Design the first driver of a servo's gear train. It sits on the motor's knurled 1.5 mm shaft, which ends 3.7 above the motor's face, and turns at up to 24,300 rpm. Stall torque is 10 mN m, with constant reversals.

It drives a hard-anodised aluminium wheel: 46 teeth, module 0.3, 20°, shifted by -0.4 module, on an axis 8.4 away. The wheel's teeth lie between 2.4 and 3.4 above the motor's face.

The motor goes in with this part already fitted, up through a 5.0 hole and into a pocket 4.2 across whose ceiling is 3.9 above the same face. Light grease, no water; 20,000 a year.

Centres of 8.4 at module 0.3 make 56 teeth in all, so this pinion has 10. They are shifted by +0.4 module, which balances the wheel's shift and all but removes the undercut. The tip diameter is 3.84 and clears both the hole and the pocket.

The tooth force is 10 / 1.5 = 6.7 N. Over the wheel's 1.0 width, with a Lewis factor of 0.3, that is 6.7 / (1.0 x 0.3 x 0.3) = 74 MPa. Brass C360 carries this, and it turns and hobs cleanly off the bar.

The 1.45 bore is pressed on the knurled shaft, so no screw or adhesive is needed. About 0.5 of metal remains between bore and tooth roots. At 1.8 long, the pinion ends flush with the shaft and overlaps the wheel on both sides, so height errors don't cost tooth width.

The part in CadQuery (millimetres):

```python
"""Motor pinion. Its lower end is at z = 0, which lies 1.9 above the motor's face."""

import math
import cadquery as cq

PRESSURE_ANGLE = 20
SHIFT = 0.4  # in modules, as is a tooth's thinning, which gives the backlash


class Teeth:
    def __init__(self, module, count, shift, thinning, coat=0):
        self.module = module
        self.count = count
        self.shift = shift
        self.thinning = thinning
        self.coat = coat


def involute(angle):
    return math.tan(angle) - angle


MOTOR_TEETH = Teeth(0.3, 10, SHIFT, 0.05)


def tip_r(teeth):
    return teeth.module * (teeth.count / 2 + 1 + teeth.shift)


def root_r(teeth):
    return tip_r(teeth) - 2.25 * teeth.module


GEAR_EDGE = 0.1
MOTOR_PINION_H = 1.8
MOTOR_PINION_BORE = 1.45


def turned(profile):
    """A solid of revolution from (radius, z) corners."""
    return cq.Workplane("XZ").polyline(profile).close().revolve(360, (0, 0, 0), (0, 1, 0))


def polar(r, angle):
    return r * math.cos(angle), r * math.sin(angle)


def half_tooth(teeth, r):
    """Half the angle that an involute tooth spans at radius r."""
    pressure = math.radians(PRESSURE_ANGLE)
    there = math.acos(min(1, teeth.module * teeth.count / 2 * math.cos(pressure) / r))
    thickness = math.pi / 2 + 2 * teeth.shift * math.tan(pressure) - teeth.thinning - teeth.coat / teeth.module
    return thickness / teeth.count + involute(pressure) - involute(there)


def gear_outline(sketch, teeth):
    """Involute teeth with round roots; the first tooth points along +X."""
    pitch, tip, foot = 2 * math.pi / teeth.count, tip_r(teeth), root_r(teeth) + 0.25 * teeth.module
    radii = [foot + (tip - foot) * k / 4 for k in range(5)]
    sketch = sketch.moveTo(*polar(foot, -half_tooth(teeth, foot)))
    for k in range(teeth.count):
        rising = [polar(r, k * pitch - half_tooth(teeth, r)) for r in radii]
        falling = [polar(r, k * pitch + half_tooth(teeth, r)) for r in reversed(radii)]
        sketch = (
            sketch.spline(rising[1:], includeCurrent=True)
            .threePointArc(polar(tip, k * pitch), falling[0])
            .spline(falling[1:], includeCurrent=True)
            .threePointArc(
                polar(root_r(teeth), (k + 0.5) * pitch),
                polar(foot, (k + 1) * pitch - half_tooth(teeth, foot)),
            )
        )
    return sketch.close()


def tooth_gaps(teeth, length):
    ring = cq.Workplane("XY").circle(tip_r(teeth) + 0.5)
    return gear_outline(ring, teeth).extrude(length)


def bore_profile(bore, length, mouth):
    """A bore with a lead-in at each end, from its top down."""
    return [(bore / 2 + mouth, length), (bore / 2, length - mouth), (bore / 2, mouth), (bore / 2 + mouth, 0)]


def sleeve_profile(d, bore, length, mouth=GEAR_EDGE):
    r, edge = d / 2, GEAR_EDGE
    return [(r - edge, 0), (r, edge), (r, length - edge), (r - edge, length), *bore_profile(bore, length, mouth)]


pinion = turned(sleeve_profile(2 * tip_r(MOTOR_TEETH), MOTOR_PINION_BORE, MOTOR_PINION_H))
pinion = pinion.cut(tooth_gaps(MOTOR_TEETH, MOTOR_PINION_H))

result = pinion
```
